This part hangs a driven wheel from its steering gear and turns with it, ±95°. Datum: steering axis, floor; x along travel, y along the axle, z up, in mm.

- Gear: underside at z 206, with 11 mm holes at (±85, −58) and (±55, −88), and 8 mm dowel holes at (±62, −58).
- Wheel sleeve: axle at z 100; flange 128 across, its face at y −48, pilot 87.9 across and 4 long, six M6 threads on a 114 circle.
- Motor: an 80 mm round gearbox passes through to y −70; behind it the motor is 80 square, with plugs up to z 158.
- Fixed guard: radius 143, from z 186 up.
- Motor cable: its clamp sits outside at x 74, z 184.

In a sideways skid the floor pushes with 1.4 kN, while the wheel carries 1.9 kN at y 0. Indoors, 80 a year.

The skid decides the shape: 1.4 kN at the floor is about 290 Nm at the gear. A plate screwed on by one row would prise at its screws. I mill a foot 50 mm deep and 200 mm wide at the top, so that the four M10 screws sit in two rows 30 mm apart. The foot is 33 mm high, which leaves room for 21 mm of thread and stays 15 mm above the motor's plugs. Its corners reach radius 140, inside the guard.

Below the foot the plate is 20 mm thick. Level with the axle it carries 1.4 × 100 + 1.9 × 58 = 250 Nm on the metal beside the 88 mm bore, about 100 MPa at the screw holes. 6061-T6 yields at about 275 MPa.

It is milled from plate in two set-ups, the second for the threads in its top. The sleeve's screw heads are sunk 7 mm. The dowel holes are drilled and reamed through the gear, so the two stay a pair.

CAD program (CadQuery, mm):

```python
"""Wheel cheek. The origin is on the axle at the sleeve's flange face, y -48 and z 100 in the brief; here y is up, and z points to the brief's -y."""

from math import acos, atan2, cos, hypot, radians, sin, tan
import cadquery as cq

CLEAR = {3: 3.4, 4: 4.5, 5: 5.5, 6: 6.6, 8: 9, 10: 11}  # clearance holes, ISO 273
CORE = {3: 2.5, 4: 3.3, 5: 4.2, 6: 5, 8: 6.8, 10: 8.5}  # tap drills
PITCH = {3: 0.5, 4: 0.7, 5: 0.8, 6: 1, 8: 1.25, 10: 1.5}


def pair(x, y):
    return [(-x, y), (x, y)]


def polar(r, angle):
    return r * cos(radians(angle)), r * sin(radians(angle))


def bolt_circle(d, count, start=0):
    return [polar(d / 2, start + 360 * k / count) for k in range(count)]


WHEEL_D = 200
WHEEL_Z = WHEEL_D / 2
GEAR_Z = 206
CHEEK_Y, CHEEK_T, CHEEK_HALF, CHEEK_R, CHEEK_BORE, CHEEK_SHOULDER = -68, 20, 100, 68, 88, 34
CHEEK_FOOT = (50, 33)  # where the cheek meets the gear: width, height
CHEEK_SCREWS, CHEEK_DOWELS = pair(85, CHEEK_Y + CHEEK_T / 2) + pair(55, -88), pair(62, CHEEK_Y + CHEEK_T / 2)
SLEEVE_SCREWS, SINK_D, SINK = bolt_circle(114, 6), 11, 7
CHEEK_CLIP = (74, 84)


def drill_depth(m, depth):
    return depth + 3 * PITCH[m]


def blind(plane, points, d, depth, thread=None):
    """Blind holes that end in the drill's point; with thread, that much of them is tapped to size d."""
    r, full = (CORE[d] / 2, drill_depth(d, thread)) if thread else (d / 2, depth)
    mouth = [(d / 2, 0), (d / 2, thread), (r, thread)] if thread else [(r, 0)]
    hole = (
        cq.Workplane("XZ")
        .polyline([(0, 0), *mouth, (r, full), (0, full + r * tan(radians(31)))])
        .close()
        .revolve(360, (0, 0), (0, 1))
        .val()
    )
    return cq.Workplane(plane).pushPoints(points).eachpoint(lambda loc: hole.moved(loc), True)


def tapped(plane, points, m, depth):
    return blind(plane, points, m, None, depth)


CHEEK_RISE = GEAR_Z - WHEEL_Z
CHEEK_THREAD = 21
DOWEL_DEPTH = 14
CLIP_THREAD = 12
CHEEK_TAPS, CHEEK_PINS = ([(x, CHEEK_Y + CHEEK_T - y) for x, y in points] for points in (CHEEK_SCREWS, CHEEK_DOWELS))


def make_wheel_cheek():
    width, height = CHEEK_FOOT
    shoulder_r, corner_r = 10, 3
    x, y = CHEEK_HALF - shoulder_r, CHEEK_RISE - CHEEK_SHOULDER

    # the flank touches the round end and the shoulder at the same angle
    flank = atan2(y, x) - acos((CHEEK_R - shoulder_r) / hypot(x, y))
    x0, y0 = CHEEK_R * cos(flank), CHEEK_R * sin(flank)
    x1, y1 = x + shoulder_r * cos(flank), y + shoulder_r * sin(flank)

    cheek = (
        cq.Workplane("XY")
        .moveTo(-x0, y0)
        .threePointArc((0, -CHEEK_R), (x0, y0))
        .lineTo(x1, y1)
        .tangentArcPoint((CHEEK_HALF, y), relative=False)
        .lineTo(CHEEK_HALF, CHEEK_RISE - corner_r)
        .tangentArcPoint((CHEEK_HALF - corner_r, CHEEK_RISE), relative=False)
        .lineTo(corner_r - CHEEK_HALF, CHEEK_RISE)
        .tangentArcPoint((-CHEEK_HALF, CHEEK_RISE - corner_r), relative=False)
        .lineTo(-CHEEK_HALF, y)
        .tangentArcPoint((-x1, y1), relative=False)
        .close()
        .pushPoints([(0, 0)])
        .circle(CHEEK_BORE / 2)
        .pushPoints(SLEEVE_SCREWS)
        .circle(CLEAR[6] / 2)
        .extrude(width)
    )

    # only the foot keeps the full width
    relief = cq.Workplane("XY", origin=(0, CHEEK_RISE - height, CHEEK_T)).box(
        2 * CHEEK_HALF + 10, 200, width, centered=(True, False, False)
    ).translate((0, -200, 0))
    sinks = (
        cq.Workplane("XY", origin=(0, 0, CHEEK_T - SINK))
        .pushPoints(SLEEVE_SCREWS)
        .circle(SINK_D / 2)
        .extrude(SINK)
    )

    top = cq.Plane(origin=(0, CHEEK_RISE, 0), xDir=(1, 0, 0), normal=(0, -1, 0))
    side = cq.Plane(origin=(*CHEEK_CLIP, width), xDir=(1, 0, 0), normal=(0, 0, -1))
    return (
        cheek.cut(relief)
        .cut(sinks)
        .cut(tapped(top, CHEEK_TAPS, 10, CHEEK_THREAD))
        .cut(blind(top, CHEEK_PINS, 8, DOWEL_DEPTH))
        .cut(tapped(side, [(0, 0)], 5, CLIP_THREAD))
    )


result = make_wheel_cheek()
```
